A pipetting head has 96 of these at 9 mm pitch. Each holds one disposable tip and forms the cylinder for one plunger. Datum: the underside of a clamping plate; depths go down.

- A 25.4 mm block lies under that plate, with 6.0 mm bores, widened to 8.0 mm for the top 3.5 mm.
- The plunger is 4.0 mm thick. Its end moves between depths 4.4 and 34.5 mm.
- An O-ring, 4 x 1.5 mm, seals it directly under the plate.
- A stripper plate with 6.2 mm bores slides on the part. Its underside goes down to depth 48.2 mm.
- The tip's socket fits a cone of 4.75 mm at its end, widening 0.07 mm per mm.
- Seating a tip pushes up with 8 N.
- Keep the trapped air small. Moist air, ethanol.
- 28,800 a year.

All the features lie on one axis, so the part is turned, from 316 stainless because of moisture and ethanol. It is 51.4 mm long, and its end stays 3 mm below the stripper's lowest point.

A rim of 7.8 mm diameter and 3.5 mm height fills the widened bore and is trapped under the plate, which takes the 8 N. Below it the shank is 5.96 mm, a close fit in the block that still slides in by hand. The lowest 10 mm is the tip's cone, with a small lead-in.

The bore is stepped to save air: 4.5 mm wide for 34.6 mm, just past the plunger's lowest point, then 2.2 mm to the end. At the top a seat of 6.5 x 2.0 mm holds the O-ring. It leaves 1.25 mm beside the plunger for a 1.5 mm ring, a squeeze of 17%. The depth of 2.0 mm is the usual groove width for a 1.5 mm ring: the ring's 30.5 mm³ fill 74% of the seat's 41.2 mm³, and a ring 0.08 mm thicker fills 83%. In a seat 1.7 mm deep the two would fill 87% and 98%, with almost no room to swell in ethanol.

The model, in build123d:

```python
"""Mandrel, drawn upward from its lower end at z = 0. The brief's datum, the clamping plate's underside, is at z = 51.4."""

import math
from build123d import *

HERE = Location()
BLOCK_Z = 26
BLOCK_T = 25.4
SEAL_Z = BLOCK_Z + BLOCK_T
MANDREL_D, MANDREL_RIM, MANDREL_BORE, NOZZLE, CONE, SEAL_SEAT = 5.96, (7.8, 3.5), (4.5, 34.6), 2.2, (4.75, 10, 0.07), (6.5, 2)


def rod(d, span, places=(HERE,), mode=Mode.ADD):
    with Locations(*[place * Pos(0, 0, sum(span) / 2) for place in places]):
        Cylinder(d / 2, abs(span[1] - span[0]), mode=mode)


def bore(d, span, places=(HERE,)):
    rod(d, span, places, Mode.SUBTRACT)


tip, rim = CONE[0] / 2, SEAL_Z - MANDREL_RIM[1]
with BuildPart() as mandrel:
    with BuildSketch(Plane.XZ):
        Polygon((0, 0), (tip - 0.3, 0), (tip + 0.15 * CONE[2], 0.3), (tip + CONE[1] * CONE[2] / 2, CONE[1]), (MANDREL_D / 2, CONE[1] + 0.5), (MANDREL_D / 2, rim),
                (MANDREL_RIM[0] / 2, rim), (MANDREL_RIM[0] / 2, SEAL_Z), (0, SEAL_Z), align=None)
    revolve()
    bore(NOZZLE, (0, SEAL_Z))
    bore(MANDREL_BORE[0], (SEAL_Z - MANDREL_BORE[1], SEAL_Z))
    with Locations((0, 0, SEAL_Z - MANDREL_BORE[1])):
        Cone(0, MANDREL_BORE[0] / 2, MANDREL_BORE[0] / 2 / math.tan(math.radians(59)), align=(Align.CENTER, Align.CENTER, Align.MAX), mode=Mode.SUBTRACT)
    bore(SEAL_SEAT[0], (SEAL_Z - SEAL_SEAT[1], SEAL_Z))

result = mandrel.part
```
